We need the lower left member of a packing machine's welded frame. It joins the front and rear posts, both 101.6 mm square and 1,996.8 mm apart, face to face.

Measure from the front post's rear face. The top must lie 296.6 mm above the floor, with at least 150 mm free below.

- Two conveyor legs stand on top at 218 and 1,079 mm. Each has a sole with two M8 screws, 70 mm apart across the beam, fitted from above after painting. Load: 600 N each.
- Two welded pads at 1,331 and 1,965 mm carry 500 N each.
- A 101.6 mm square cross member meets the inner face at 1,173 mm, at the same level.
- A 50.8 mm square guard post stands at 1,153 mm, flush with the outside.
- Clear panes lie flat against the outer face.

The hall is damp. We build 30 a year.

The beam is 101.6 mm square S235 tube with a 3.5 mm wall, sawn square to 1,996.8 mm. Using the posts' section lets every face run flush, so the panes lie flat and the cross member meets a full side.

Taken as simply supported, the four loads give about 550 N m near the second leg. The section modulus is about 42,000 mm³, so the stress is 13 MPa, and still only about 15 MPa where the screw holes weaken the top wall. Stiffness and welding suit this tube; strength doesn't decide it.

The inside can't be reached once the ends are welded, so the leg screws go into M8 blind rivet nuts. Each needs an 11 mm hole with a spot face 12 mm across and 0.6 mm deep, which sinks the nut's head and lets the sole sit flat. The four holes are drilled in the finished weldment, where welding can no longer move them. Paint follows.

CAD program (CadQuery, mm):

```python
"""Left base beam as sawn, before its four screw holes are drilled. Z = 0 is the front post's rear face; Z runs to the rear and Y points up."""

import cadquery as cq

POST = 101.6
FRAME_WALL = 3.5
FRAME_TUBE = dict(w=POST, h=POST, wall=FRAME_WALL, r=7)
FRAME_D = 2200

section = FRAME_TUBE
length = FRAME_D - 2 * POST

outer = (
    cq.Workplane("XY")
    .rect(section["w"], section["h"])
    .extrude(length)
    .edges("|Z")
    .fillet(section["r"])
)
bore = (
    cq.Workplane("XY")
    .rect(section["w"] - 2 * section["wall"], section["h"] - 2 * section["wall"])
    .extrude(length)
    .edges("|Z")
    .fillet(section["r"] - section["wall"])
)

result = outer.cut(bore)
```
